The rotor hub of an unmanned helicopter rocks on a cross pin, 8 mm in diameter. The pin must not wander out of the hub, at either end. Distances are along the pin from the seat at one end.

- Seat: a flat recess in the hub, 33 mm across and 2 mm deep, with the pin's 8 mm bore in its middle.
- The pin ends 0.2 mm below the seat and has an M4 thread 8 mm deep.
- A blade's control arm swings past outside the seat, 7 mm away in the middle of its swing and 4.2 mm at its ends. Nothing may touch it.
- The hub turns at 1000 rpm, outdoors. The force along the pin is small.
- The pin must come out for service with a hand key.
- Need: 80 a year, two for each rotor.

A disc wider than the bore, held by one screw in the pin's end, is all that the job needs. The pin stops 0.2 mm short, so the screw pulls the disc against the hub and not against the pin. With one at each end, the pin is held both ways. Each screw goes in with medium-strength thread lock, or the hub's shaking could work it loose; a hand key still undoes it.

The disc is 30 mm across, which leaves 1.5 mm all round in the recess, and 3 mm thick. An ordinary M4 cap head is 4 mm high and would reach 7 mm, into the control arm's path. So the hole is countersunk to 9 mm and the head lies flush. The outside is then 3 mm from the seat, with at least 1.2 mm to spare.

It is laser-cut from 6061-T6 sheet, drilled and countersunk in a jig, then tumbled.

CAD program (OpenSCAD, mm):

```openscad
// Teeter cap.

$fn = 96;

SUNK_HEAD = 9;
CLEAR = 4.5;
TEETER_CAP = [30, 3];

eps = 0.01;

// A hole down from the origin; the lead gives the depth of a 90-degree countersink at the mouth.
module drilled(d, depth, lead) {
    rotate_extrude()
        polygon([
            [0, eps],
            [d / 2 + lead, eps],
            [d / 2 + lead, 0],
            [d / 2, -lead],
            [d / 2, -depth - eps],
            [0, -depth - eps]
        ]);
}

module cap() {
    d = TEETER_CAP[0];
    thick = TEETER_CAP[1];

    difference() {
        cylinder(d = d, h = thick);
        translate([0, 0, thick])
            drilled(CLEAR, thick, (SUNK_HEAD - CLEAR) / 2);  // ISO 10642 M4
    }
}

cap();
```
